Turning the specimen in an electron microscope takes a hand-driven gear train, in which this shaft passes the motion from a fixed gear to a small one that slides 100 mm along it with the table. Distances run back from the front face of the 10 mm plate in whose 6 mm reamed hole it turns: a retaining collar of 5.94 mm bore, 5 mm long, sits in front of that face, the fixed gear has a 6 mm bore, teeth at 10.1 to 17.1 mm and a set screw at 21.1 mm, the sliding gear works between 42.5 and 150.5 mm with a D-shaped bore whose flat is 2.53 mm from the axis, and the table's guide holes of 6.2 mm reach to 154.5 mm. It turns both ways without end, dry, in high vacuum, and 60 are needed a year.

One plain rod can do all of this if a single flat serves both gears. I saw it from 303 stainless, grind it centreless to 5.97 mm and mill the flat. That diameter runs in the 6 mm hole with 0.03 mm of play and is a 0.03 mm press in the collar, so one grinding pass gives both fits.

The flat is 0.485 mm deep in the ground rod, 0.5 mm from the nominal 6 mm, and starts at 17 mm, behind the plate. The part that turns in the plate therefore stays round. Under the fixed gear the flat takes the set screw; farther back it lies 2.5 mm from the axis and turns the D-shaped bore wherever the table stands.

The shaft is 163 mm long. In front it stands out 6 mm, enough for the collar and 1 mm more. At the back it ends at 157 mm, 2.5 mm past the last guide hole, so it never leaves the table. Both ends are chamfered.

The part in FreeCAD (millimetres):

```python
"""Lay shaft. Its flat turns the sliding gear wherever the table stands."""

import FreeCAD as App
import Part
from FreeCAD import Vector

RUN = 0.03
LEAD_IN = 0.5
SHAFT_D = 6
JOURNAL = SHAFT_D - RUN
FLAT_DEPTH = 0.5

X_RANGE = (-74, 26)
GEAR_W = 7
CRADLE_Y = (-140, 81)
CRADLE_PLATE_T = 10
WORM_Y = -19.5
HELICAL_HALF = 4


def turned(start, d, end, lead):
    """A round from z = start to end; lead chamfers its two ends."""
    r = d / 2
    profile = Part.makePolygon([
        Vector(0, 0, start),
        Vector(r - lead[0], 0, start),
        Vector(r, 0, start + lead[0]),
        Vector(r, 0, end - lead[1]),
        Vector(r - lead[1], 0, end),
        Vector(0, 0, end),
        Vector(0, 0, start),
    ])
    return Part.Face(profile).revolve(Vector(0, 0, 0), Vector(0, 0, 1), 360)


def drive_flat(d, span):
    """The flat along a shaft that turns a gear with a D-shaped bore."""
    return Part.makeBox(2 * d, d / 2 + FLAT_DEPTH, span[1] - span[0], Vector(-d, -d, span[0]))


end = X_RANGE[1] + WORM_Y - CRADLE_Y[0] + HELICAL_HALF + 6.5
shaft = turned(-6, JOURNAL, end, lead=(LEAD_IN, 0.3))
result = shaft.cut(drive_flat(SHAFT_D, (CRADLE_PLATE_T + GEAR_W, end)))

Part.show(result)
```
